This part is the main length of one side beam of a painting gantry; short pieces extend it at both ends. Its datum is its front end, at the underside. Posts support it 390 and 5,790 mm from there. A rail on top, 50 mm outside the middle, brings a moving load of up to 1.9 kN, under which it may sag 2 mm. Three covers hang on the inner side, centred at 869, 3,048 and 5,227 mm. Each has M4 holes at its centre and 750 mm to either side, 30 and 170 mm up. Two cable trays hang on the outer side, centred at 1,829 and 4,731 mm, with M4 holes there and 1,200 mm to either side, 30 mm up. The screws also earth covers and trays through the beam, so all these threads must be bare metal. There is solvent vapour and overspray. 24 are needed a year.

Sag decides the section. A 200 x 200 x 4 hollow section in S235 has a second moment of about 20 million mm⁴, so 1.9 kN in the middle of 5,400 mm bends it by 1900 x 5400³ / (48 x 210,000 x 20 million) = 1.5 mm. The stress is only some 13 MPa. A closed section also resists the twist from a rail that lies 50 mm off the middle, which an I-beam would do poorly.

The beam is sawn to 6,000 mm, one stock length, so it has no joint between the posts.

Covers and trays are light, so their M4 screws go straight into the 4 mm wall: one diameter of thread, with no nuts to reach inside a closed tube. That makes 18 holes on the inner side and 6 on the outer, drilled and tapped in a jig before the beam is painted. The holes are plugged while it is painted: the screws earth covers and trays through these threads, and a spark from an unearthed sheet could light the solvent vapour.

The part in CadQuery (millimetres):

```python
"""Left beam. The origin is the middle of the section at the front end; z runs to the rear, y points down and x to the inner side."""

import cadquery as cq

POST_TOP = 2045
SEAT_T = 15
HEAD_T = 10
BEAM, BEAM_WALL, BEAM_R = 200, 4, 10
BEAM_Z = POST_TOP + HEAD_T + SEAT_T
BEAM_FRONT = -5790
NOSE_FRONT = -6010
BEAM_L = 6000
TRACK_Y = -2760  # middle of the bridge's travel
COVER_L = 2178
COVER_Y = [NOSE_FRONT + COVER_L / 2 + k * (COVER_L + 1) for k in range(3)]
COVER_SCREWS = [(u, v) for u in (-750, 0, 750) for v in (30, 170)]
TRAY_L = 2900
TRAY_Z = 2020
TRAY_SCREWS, TRAY_SCREW_Z = (-1200, 0, 1200), 80
TRAY_SHIFT = 250
TRAY_Y = [TRACK_Y + TRAY_SHIFT + way * (TRAY_L / 2 + 1) for way in (-1, 1)]
TAP_D = 4


def box_tube(w, h, wall, r, length):
    """Hollow section along z, from z = 0."""
    outer = cq.Workplane("XY").rect(w, h).extrude(length).edges("|Z").fillet(r)
    inner = cq.Workplane("XY").rect(w - 2 * wall, h - 2 * wall).extrude(length).edges("|Z").fillet(r - wall)
    return outer.cut(inner)


covers = [(BEAM / 2 - v, y + u - BEAM_FRONT) for y in COVER_Y for u, v in COVER_SCREWS]
trays = [(BEAM / 2 - (TRAY_Z + TRAY_SCREW_Z - BEAM_Z), y + u - BEAM_FRONT) for y in TRAY_Y for u in TRAY_SCREWS]

cover_holes = (
    cq.Workplane("YZ", origin=(BEAM / 2, 0, 0))
    .pushPoints(covers)
    .circle(TAP_D / 2)
    .extrude(-BEAM_WALL)
)
tray_holes = (
    cq.Workplane("YZ", origin=(-BEAM / 2, 0, 0))
    .pushPoints(trays)
    .circle(TAP_D / 2)
    .extrude(BEAM_WALL)
)

result = box_tube(BEAM, BEAM, BEAM_WALL, BEAM_R, BEAM_L).cut(cover_holes).cut(tray_holes)
```
